A servo motor's drive learns the rotor's position from a ring magnet that spins past three Hall latches. Design the piece that carries this magnet on the shaft's tail.

Count rearward from the end face of the hub in front, 24 mm across, which yours pushes against. The shaft is 16 mm and ends at 17.5. A 5 mm key, 2 mm proud, reaches to 11. An M6 screw with a 22 mm washer on the shaft's end clamps both hubs. The latches' circuit board lies from 8 to 9.6 and has a 27 mm bore; its connectors start 30 mm from the axis.

The magnet is 44 x 32 x 2.5 mm ferrite, magnetised along the axis in six poles, north and south by turns. Its front face belongs at 12.5. Its bore has a flat, 15 mm from the axis and midway between two poles, which must lie over the key. Speed is 2000 rpm. Make 5,000 a year.

The piece is steel, because the magnet is magnetised along the axis and a steel disc behind it closes its flux. It is all round except for keyway and flat, so it is turned from free-cutting bar, reamed, broached and milled.

The disc is 46 mm across and 3 mm thick, behind a 44 mm magnet. A pilot 31.9 mm across and 2 mm long centres the magnet. A flat milled 1 mm deep, on the same side as the keyway, lets the magnet go on at one angle only, so its poles can't be glued on wrongly.

The 24 mm neck passes through the board's bore with 1.5 mm to spare all round. The total length is 18 mm, half a millimetre more than the shaft, so the end washer clamps the hubs and not the shaft's end.

The model, in FreeCAD:

```python
"""Sensor disc. z = 0 is the end face of the hub in front, and rearward is -z.

Names that end in _x are places along the shaft from the motor's flange face, also negative rearward."""

import FreeCAD as App
import Part
from FreeCAD import Vector

lead_in = 0.5
glue_gap = 0.05
tail_d = 16
tail_key_w = 5
tail_key_x = -238
neck_d = 24
tacho_hub_end_x = tail_key_x
hub_keyway_to = tail_d / 2 + 2.3
magnet_flat = 1  # depth of the flat in the magnet's bore, which lies between two poles and over the key, so the poles line up with the motor's
disc_d, disc_t, disc_end_x = 46, 3, -256
sensor_magnet_bore = 32
sensor_pilot_l = 2


def half_section(points):
    """The outline (radius, z) of a round feature."""
    return Part.Face(Part.makePolygon([Vector(r, 0, z) for r, z in points + points[:1]]))


def hub_keyway(length):
    return Part.makeBox(hub_keyway_to, tail_key_w, length, Vector(0, -tail_key_w / 2, -length))


bore, length, pilot = tail_d / 2, tacho_hub_end_x - disc_end_x, sensor_magnet_bore / 2 - glue_gap
face, top = disc_t - length, disc_t + sensor_pilot_l - length
disc = half_section([(bore + lead_in, 0), (neck_d / 2, 0), (neck_d / 2, top), (pilot - lead_in, top), (pilot, top - lead_in), (pilot, face),
                     (disc_d / 2, face), (disc_d / 2, -length), (bore, -length), (bore, -lead_in)]).revolve(Vector(0, 0, 0), Vector(0, 0, 1), 360)
disc = disc.cut(hub_keyway(length))
disc = disc.cut(Part.makeBox(5, sensor_magnet_bore, length, Vector(pilot - magnet_flat, -sensor_magnet_bore / 2, face)))

result = disc
Part.show(result)
```
